This lower half of a small camera's case hangs under a toy quadcopter and carries the tilting head and a 1 W video board; 100,000 are needed a year. In millimetres from the craft's centre at its body seam (y rearward), the upper half meets it at z −16.9 with a 26x46 outline centred on y 2.5, the 19x30 board's underside is at z −18.9 with 1.4x5 screws from below at (7, −2.5) and (−7, 17), and four hooks 3.5 wide reach past its sides at y −9.5 and 6.5 to catch the upper half. The head, 11 wide, 5 in radius and flat 2.6 behind its axis, turns about y −17.5, z −19.9 on two 1.3 long trunnions in rubber rings 4 across that must be squeezed for friction, has to stop at 36° down, and a cable passes below at z −25.

A shallow ABS tray does all this in one moulding without slides. Its walls are 1 mm, and its sides slope in by 3.2 mm toward the floor at z −21.2.

Two cheeks stand beside the head. Their saddles are 3.7 mm wide at the tilt axis, so the 4 mm rings are squeezed and hold the head where a finger leaves it. The cheeks reach z −23.2, clear of the cable. Inside the tray their outer and rear faces narrow by 1° from the floor up to the seam, because faces that widened toward the seam would make an undercut of 0.06 mm and drag on the core as it draws upward. Outside the tray the cheeks do widen toward the seam, as the other half of the mould draws downward.

The opening for the head is 11.2 mm wide and ends 4.2 mm behind the tilt axis. At 36° down the head's flat back meets that edge of the floor, so no separate stop is needed.

Two posts rise to the board's underside and clamp it against the upper half. Their screw heads are sunk in wells. Notches 4.1 mm wide let the hooks pass. Five slots in the floor let the board's heat out.

The model, in FreeCAD:

```python
"""Camera bottom."""

import math
import FreeCAD as App
import Part
from FreeCAD import Vector

RIB = 0.95
DRAFT = 1  # degrees, on posts, cheeks and pockets
CLEAR = 1.6
WELL = 3.1
CLIPS_Y = (-9.5, 6.5)
CLIP_W = 3.5
CAMERA_SIZE, CAMERA_Y, CAMERA_CORNER = (26, 46), 2.5, 3.5
CAMERA_SEAM = -16.9
CAMERA_FLOOR = -21.2
CAMERA_TAPER = 3.2
CAMERA_WALL = 1
CAMERA_SCREWS, CAMERA_BOARD_Z = [(7, -2.5), (-7, 17)], -18.9
CAMERA_VENTS = 5
CAMERA_VENT_PITCH = 3.1
HEAD_Y = -17.5
HEAD_Z = -19.9
HEAD_W = 11
CHEEK = 1.3
HEAD_GAP = 4.2
SADDLE_D = 3.7


def peg(d, root, tip):
    """A round boss or core pin along z, d across at its tip and drafted toward its root."""
    grow = abs(tip - root) * math.tan(math.radians(DRAFT))
    return Part.makeCone(d / 2 + grow, d / 2, abs(tip - root), Vector(0, 0, root), Vector(0, 0, tip - root))


def blade(x, y, root, tip):
    """A rib or a blade of steel along z, x by y at its tip and drafted toward its root."""
    grow = 2 * abs(tip - root) * math.tan(math.radians(DRAFT))
    wires = []
    for g, z in ((grow, root), (0, tip)):
        a, b = (x + g) / 2, (y + g) / 2
        wires.append(Part.makePolygon([Vector(-a, -b, z), Vector(a, -b, z), Vector(a, b, z), Vector(-a, b, z), Vector(-a, -b, z)]))
    return Part.makeLoft(wires, True, True)


def camera_outline(z, inset=0.0):
    a, b = CAMERA_SIZE[0] / 2 - inset, CAMERA_SIZE[1] / 2 - inset
    r = max(CAMERA_CORNER - inset / 2, 1)
    corners = [(a - r, r - b, -90), (a - r, b - r, 0), (r - a, b - r, 90), (r - a, r - b, 180)]
    arcs = []
    for x, y, start in corners:
        angles = [math.radians(start + turn) for turn in (0, 45, 90)]
        arcs.append([Vector(x + r * math.cos(t), CAMERA_Y + y + r * math.sin(t), z) for t in angles])
    edges = []
    for i, points in enumerate(arcs):
        edges.append(Part.Arc(*points).toShape())
        edges.append(Part.LineSegment(points[2], arcs[(i + 1) % 4][0]).toShape())
    return Part.Wire(edges)


def camera_body(*levels):
    """A solid through the camera's outline at (z, inset) levels."""
    return Part.makeLoft([camera_outline(z, inset) for z, inset in levels], True, True)


def round_nosed(x, y, root, tip, r):
    """A blade that points down, with its two long edges rounded."""
    nose = blade(x, y, root, tip)
    edges = [e for e in nose.Edges if abs(e.CenterOfMass.z - tip) < 0.01 and abs(e.CenterOfMass.x) < 0.01]
    return nose.makeFillet(r, edges)


def slot(length, width, height, x, y, z):
    a, r = (length - width) / 2, width / 2
    wire = Part.Wire([
        Part.LineSegment(Vector(x - a, y - r, z), Vector(x + a, y - r, z)).toShape(),
        Part.Arc(Vector(x + a, y - r, z), Vector(x + a + r, y, z), Vector(x + a, y + r, z)).toShape(),
        Part.LineSegment(Vector(x + a, y + r, z), Vector(x - a, y + r, z)).toShape(),
        Part.Arc(Vector(x - a, y + r, z), Vector(x - a - r, y, z), Vector(x - a, y - r, z)).toShape(),
    ])
    return Part.Face(wire).extrude(Vector(0, 0, height))


slant = CAMERA_TAPER / (CAMERA_SEAM - CAMERA_FLOOR)
inset = CAMERA_WALL * math.hypot(1, slant)
case = camera_body((CAMERA_FLOOR, CAMERA_TAPER), (CAMERA_SEAM, 0))
case = case.makeFillet(1.5, [e for e in case.Edges if e.CenterOfMass.z < CAMERA_FLOOR + 0.01])
room = camera_body((CAMERA_FLOOR + CAMERA_WALL, CAMERA_TAPER - slant * CAMERA_WALL + inset), (CAMERA_SEAM, inset))

# Cheeks with saddles for the head's trunnions. Inside the tray they narrow toward the seam, so that the core draws
cheeks = (HEAD_W + 0.4 + 2 * (CHEEK + 1.05), 6.4)
head = Vector(0, HEAD_Y, 0)
case = case.fuse(round_nosed(*cheeks, CAMERA_SEAM, HEAD_Z - 3.3, 2.6).translated(head))
case = case.cut(room.cut(blade(*cheeks, CAMERA_FLOOR, CAMERA_SEAM + 1).translated(head)))
saddle = round_nosed(HEAD_W + 0.4 + 2 * CHEEK, SADDLE_D - 0.08, CAMERA_SEAM + 1, HEAD_Z - SADDLE_D / 2, SADDLE_D / 2 - 0.1)
case = case.cut(saddle.translated(head))
case = case.cut(blade(HEAD_W + 0.2, 14, CAMERA_SEAM + 1, HEAD_Z - 4).translated(Vector(0, HEAD_Y + HEAD_GAP - 7, 0)))

for x, y in CAMERA_SCREWS:
    at = Vector(x, y, 0)
    case = case.fuse(peg(WELL + 2 * RIB - 0.2, CAMERA_FLOOR + 0.5, CAMERA_BOARD_Z).translated(at))
    case = case.cut(peg(WELL - 0.1, CAMERA_FLOOR - 1, CAMERA_BOARD_Z - RIB).translated(at))
    case = case.cut(peg(CLEAR, CAMERA_FLOOR, CAMERA_SEAM).translated(at))

for side in (1, -1):  # notches for the four hooks
    for y in CLIPS_Y:
        corner = Vector(side * CAMERA_SIZE[0] / 2 - 1.7, y - (CLIP_W + 0.6) / 2, CAMERA_SEAM - 4)
        case = case.cut(Part.makeBox(3.4, CLIP_W + 0.6, 8, corner))

for i in range(CAMERA_VENTS):
    y = -1 + (i - (CAMERA_VENTS - 1) / 2) * CAMERA_VENT_PITCH
    case = case.cut(slot(5.5, 1.1, CAMERA_WALL, 0, y, CAMERA_FLOOR))

result = case.removeSplitter()
Part.show(result)
```
